The wiping cloth of a mopping robot hangs under the water tank and is dragged over hard floors. Owners pull it off and machine wash it.

- Datum: the robot's axis at floor level, y to the tail.
- Tank's underside: 2 mm over the floor; a segment of radius 171.6, cut off straight at y 57.
- Two strips of hook tape on it, between radius 143 and 163, from 30° to 80° and from 100° to 150° round from +x.
- Two felt wicks, 8 across, bring the water at (±42, 95).
- The edge gets a sewn binding that adds 1.5 mm all round; nothing may stick out past the tank.
- 200,000 a year, and spares.

I use a microfibre fabric with a looped back. The fibres draw water from the wicks and spread it, and the loops hold on the hook tapes, so the cloth itself needs no fasteners and peels off in one pull.

It is 2 mm thick, exactly the gap under the tank, so it lies on the floor without lifting the robot's tail.

The outline is the tank's own, set in by 2 mm. The binding takes 1.5 mm of that, and 0.5 mm remains to the tank's edge, so the cloth can't catch on skirting boards. That leaves a segment about 316 mm wide and 111 mm deep, which covers both wicks and both tapes. The two corners are rounded by 2.5 mm, so that the binding can be led round them.

One cut on a steel-rule die makes the piece, and the same die serves for the spares.

The part in FreeCAD (millimetres):

```python
"""Mop cloth. Microfibre, with a looped back that holds on the hook tapes."""

import math

import FreeCAD as App
import Part
from FreeCAD import Vector

TANK_R = 171.6
TANK_FRONT_Y = 57
CLOTH_T = 2
BINDING = 1.5


def cloth_outline(inset):
    radius = TANK_R - inset
    front_y = TANK_FRONT_Y + inset
    corner = 4.5 - inset

    # centre of the right corner's rounding, and where it meets the big arc
    cy = front_y + corner
    cx = math.sqrt((radius - corner) ** 2 - cy ** 2)
    scale = radius / (radius - corner)
    tx, ty = cx * scale, cy * scale

    edges = [
        Part.LineSegment(Vector(-cx, front_y, 0), Vector(cx, front_y, 0)).toShape(),
        Part.Arc(Vector(cx, front_y, 0), Vector(cx + corner, cy, 0), Vector(tx, ty, 0)).toShape(),
        Part.Arc(Vector(tx, ty, 0), Vector(0, radius, 0), Vector(-tx, ty, 0)).toShape(),
        Part.Arc(Vector(-tx, ty, 0), Vector(-cx - corner, cy, 0), Vector(-cx, front_y, 0)).toShape(),
    ]
    return Part.Face(Part.Wire(edges))


cloth = cloth_outline(0.5 + BINDING).extrude(Vector(0, 0, CLOTH_T))

result = cloth
Part.show(result)
```
